Floor of a painting drone's undercarriage; 20 a year. Datum on its centreline, midway between the two rails, x aft, positions in mm.

- Rests on two 16 mm cross rails at x = ±155. Their clamps take M3 screws 12.5 either side of each rail, at y = ±78.
- Above: 3 kg of power supply in a basket, x -85 to 153. M3 at (-62, -47), (-30, -47); M4 at (-42, 19), (-42, 43), (122, 19), (122, 43). A 16 mm plug passes at (30, 45). Straps 20 wide pass at x = 20 and 100, y = -58.75 and -7.25. The converter over y 1 to 61 wants air.
- Regulator: M3 at (-122, -60), (-98, -60), leads between.
- Below: paint valve with a lance, up to 5 N m nose-down, M4 at x = -169, -141, -95, -62 on y = 0; line clamp, M4 at (65, -47.5), (65, -9.5).
- M4 eye at (191, -45), pulled down with 30 N.
- M6 switch at (174, -58).
- The legs and their joints leave 240 between them, across.

Nearly everything here is a hole in one plane, so a flat plate does the job. I rout it from 3 mm phenolic laminate, with no tooling for 20 a year.

It measures 380 x 172 mm. The width puts 8 mm of plate outside the centres of the rail clamps. The tail runs to x = 200 to hold the eye bolt, and its corners are cut back to a 100 mm end.

The supply's 3 kg, spread over the 310 mm between rails, bends the plate with about 1.1 N m. The weakest section crosses an air slot and two strap slots at x = 94, where 118 mm of width remains. There the stress is 1,140 / 177 = 6 MPa at rest. The lance bends the plate the other way, with under 15 MPa at the front air slot.

Five 44 x 9 mm slots let air reach the converter from below. Strap slots are 26 x 5 mm, for 20 mm straps.

CAD program (CadQuery, mm):

```python
"""Tray."""

import cadquery as cq

M3_CLEAR, M4_CLEAR = 3.4, 4.5
PLATE = 3
PLATE_CORNER = 5
LEG_X = 155
SADDLE_Y = 78
SADDLE_SCREW_X = 12.5
TRAY_HALF_OUTLINE = [(-180, 86), (174, 86), (200, 50)]
TRAY_VENTS, TRAY_VENT = [(x, 32) for x in (-16, 2, 58, 76, 94)], (44, 9)
BASKET_BOLTS = [(-62, -47), (-30, -47)]
CONVERTER_AT = (40, 31)
CONVERTER_SCREWS = [(CONVERTER_AT[0] + dx, CONVERTER_AT[1] + dy) for dx in (-82, 82) for dy in (-12, 12)]
PLUG_AT = (30, 45)
PLUG_THREAD_D = 16
BATTERY_AT = (60, -33)
BATTERY_SIZE = (150, 50, 70)
STRAP_X, STRAP_WIDTH, STRAP_THICK = (20, 100), 20, 1.5
STRAP_SLOTS = [(x, BATTERY_AT[1] + side * (BATTERY_SIZE[1] + STRAP_THICK) / 2) for x in STRAP_X for side in (-1, 1)]
STRAP_SLOT = (STRAP_WIDTH + 6, 5)
SPRAY_SWITCH_AT = (174, -58)
SPRAY_SWITCH_D = 6
REGULATOR_AT = (-110, -60)
REGULATOR_SCREW_X = 12
HOSE_Y = -34
TETHER_OFFSET = 11
GRIP_X = 65
GRIP_BOLT_Y = 19
HANGER_AT = (191, -45)
GRIP_Y = HOSE_Y + TETHER_OFFSET / 2
GRIP_BOLTS = [(GRIP_X, GRIP_Y + side * GRIP_BOLT_Y) for side in (-1, 1)]
CHEEK = 10
REAR_CHEEK_X = -67
BODY_SCREW_X = (-LEG_X - 14, -LEG_X + 14, -95, REAR_CHEEK_X + CHEEK / 2)


def symmetric(half):
    """A closed outline from its half on the +y side."""
    return [(x, -y) for x, y in half] + half[::-1]


SADDLE_SCREWS = [(end * LEG_X + dx, side * SADDLE_Y) for end in (-1, 1) for side in (-1, 1) for dx in (-SADDLE_SCREW_X, SADDLE_SCREW_X)]
REGULATOR_SCREWS = [(REGULATOR_AT[0] + side * REGULATOR_SCREW_X, REGULATOR_AT[1]) for side in (-1, 1)]
BODY_SCREWS = [(x, 0) for x in BODY_SCREW_X]


def floor_openings():
    """What passes through both the tray and the basket's floor."""
    return (
        cq.Workplane("XY")
        .pushPoints(BASKET_BOLTS)
        .circle(M3_CLEAR / 2)
        .extrude(PLATE)
        .pushPoints([*CONVERTER_SCREWS, BODY_SCREWS[-1]])
        .circle(M4_CLEAR / 2)
        .extrude(PLATE)
        .pushPoints([PLUG_AT])
        .circle(PLUG_THREAD_D / 2 + 1)
        .extrude(PLATE)
        .pushPoints(STRAP_SLOTS)
        .slot2D(*STRAP_SLOT)
        .extrude(PLATE)
        .pushPoints(TRAY_VENTS)
        .slot2D(*TRAY_VENT, angle=90)
        .extrude(PLATE)
    )


def make_tray():
    return (
        cq.Workplane("XY")
        .polyline(symmetric(TRAY_HALF_OUTLINE))
        .close()
        .extrude(PLATE)
        .edges("|Z")
        .fillet(2 * PLATE_CORNER)
        .faces(">Z")
        .workplane(origin=(0, 0, 0))
        .pushPoints(SADDLE_SCREWS + REGULATOR_SCREWS)
        .hole(M3_CLEAR)
        .pushPoints([*BODY_SCREWS[:-1], *GRIP_BOLTS, HANGER_AT])
        .hole(M4_CLEAR)
        .pushPoints([REGULATOR_AT])
        .hole(10)
        .pushPoints([SPRAY_SWITCH_AT])
        .hole(SPRAY_SWITCH_D + 0.2)
        .cut(floor_openings())
    )


result = make_tray()
```
